We need the piece that guides a pool robot's cable where it enters the body. The cable is 7 mm thick. It comes from above, passes down through a 16 mm hole in a plate 2.5 mm thick, and must leave toward the rear with its axis 17 mm below the plate's top face. It may not bend tighter than 21 mm at its axis. The shell around the entry leaves a round opening, 26.6 mm wide at the plate and 27.4 mm at its rear rim, about 30 mm higher; above that there is free space.

Owners haul the robot in by this cable with up to 100 N, from any side. The cable is anchored further inside, so the piece only has to stop it kinking at the entry. It lives in chlorinated water and sun, and must go on by hand without tools. 40,000 a year.

The cable must not kink when it is hauled sideways, so the piece should bend with it. I mould it in TPU: a 24 mm foot that tapers to 21.6 mm at 47 mm height, and a mouth that widens to 24 mm again and still passes the shell's 26.6 mm opening. Four pairs of 4 mm slots leave two 8 mm wide strips at each level. A pair bends easily only toward its slots; the other way its strips are about 12 times as stiff. With all slots fore and aft, in TPU of 95 Shore A (45 MPa), 100 N across the mouth would tip the sleeve by only some 20° to left and right. So the two lower pairs open to left and right. The two upper ones open fore and aft, above the rear rim, which would hold back a lower pair. Each slot closes after about 20°. By my estimate 100 N now tips the sleeve by nearly 50° to left and right, 45° forward and 43° to the rear. If the cable is hauled level, the flared mouth takes the rest, at most 47°.

The bore is tightest, 7.2 mm, at 4 mm above the plate. A 21 mm bend that ends 17 mm below the plate has to start there. Below this waist the bore flares along the bend, and above it opens to 10.8 mm and then flares to 22 mm at the mouth. A mere bevel there would be an edge on which a taut cable bends tighter than 21 mm. The flare's radius of 17.5 mm and half the cable make 21 mm, and it guides the cable through 47°.

The lower flare ends 5.5 mm below the plate's top face, after 33° of the 90° bend, and on that edge too a taut cable would bend tighter than 21 mm. A saddle under the plate, behind the barb, must carry it on. As part of the sleeve it wouldn't pass the 16 mm hole, so I ask the plate's designer for it: 10 mm wide, with a radius of 17.5 mm about a line 21 mm behind the sleeve's axis and 4 mm above the plate's top face. It runs from 9.2 to 23 mm behind the axis, 0.4 mm clear of the barb, and its lowest point is 13.5 mm below that face. The 4.4 mm between flare and saddle are less than the cable's thickness, so the cable bridges them. The saddle has to be moulded from below, through a window if that piece has a floor.

A 17.6 mm barb under the foot snaps through the 16 mm hole. The mould's halves form the upper slots and two slides the lower ones; two more slides meet at the waist to form the bore.

CAD program (OpenSCAD, mm):

```openscad
// Cable sleeve.

$fn = 96;
eps = 0.01;

WALL = 2.5;
CABLE = 7;
SLEEVE_HEIGHT = 62;
SLEEVE_FOOT = 24;
SLEEVE_TOP = 24;
SLEEVE_MOUTH = 22;
SLEEVE_SLIM = 21.6;  // the narrowest place outside, under the mouth
SLEEVE_SLIM_Z = 47;
SLEEVE_NECK = 16;
CABLE_BEND = 3 * CABLE;  // the cable starts its bend at the waist of the sleeve's bore
SLEEVE_WAIST = 4;
SLEEVE_END = -5.5;
SLEEVE_SLOTS = [35, 43];  // the upper pairs open fore and aft, above the shell's rear rim; the lower ones to left and right
SLEEVE_SIDE_SLOTS = [19, 26];
SLEEVE_SLOT = 4;

foot = SLEEVE_FOOT / 2;
top = SLEEVE_TOP / 2;
neck = SLEEVE_NECK / 2;
edge = 0.8;  // corner radius at the foot and the top

// Points of a quarter circle about (x, z), from the angle start.
function arc(x, z, r, start) =
    [for (k = [0:16]) let (a = start + 90 * k / 16) [x + r * cos(a), z + r * sin(a)]];

module sleeve_body() {
    rotate_extrude()
        polygon(concat(
            [
                [0, SLEEVE_END],
                [neck - 0.4, SLEEVE_END],
                [neck + 0.8, -WALL - 1],
                [neck + 0.8, -WALL],
                [neck, -WALL],
                [neck, 0]
            ],
            arc(foot - edge, edge, edge, -90),
            [
                [foot, 14],
                [SLEEVE_SLIM / 2, SLEEVE_SLIM_Z],
                [top, SLEEVE_HEIGHT - 4]
            ],
            arc(top - edge, SLEEVE_HEIGHT - edge, edge, 0),
            [[0, SLEEVE_HEIGHT]]
        ));
}

// It guides the cable at its waist, opens toward the top, and flares at both ends to the cable's bend.
module sleeve_bore() {
    waist = CABLE / 2 + 0.1;
    throat = 5.4;
    bend = CABLE_BEND - CABLE / 2;
    reach = acos(1 - (SLEEVE_MOUTH / 2 - throat) / bend);  // the angle through which the mouth guides the cable
    mouth = [for (k = [0:8]) let (a = reach * k / 8)
        [throat + bend * (1 - cos(a)), SLEEVE_HEIGHT - bend * (sin(reach) - sin(a))]];
    flare = [for (z = [SLEEVE_END, -WALL, 1, SLEEVE_WAIST])
        [CABLE_BEND - sqrt(pow(CABLE_BEND - waist, 2) - pow(SLEEVE_WAIST - z, 2)), z]];

    rotate_extrude()
        polygon(concat(
            [[0, SLEEVE_END - eps], [flare[0][0], SLEEVE_END - eps]],
            flare,
            [[4.9, SLEEVE_WAIST + 3]],
            mouth,
            [[SLEEVE_MOUTH / 2, SLEEVE_HEIGHT + eps], [0, SLEEVE_HEIGHT + eps]]
        ));
}

// A pair of slots at height z, open along y.
module slots(z) {
    for (a = [0, 180])
        rotate(a)
            translate([-foot, 4, z - SLEEVE_SLOT / 2])
                cube([2 * foot, foot + 1 - 4, SLEEVE_SLOT]);
}

difference() {
    sleeve_body();
    sleeve_bore();
    for (z = SLEEVE_SLOTS)
        slots(z);
    for (z = SLEEVE_SIDE_SLOTS)
        rotate(90) slots(z);
}
```
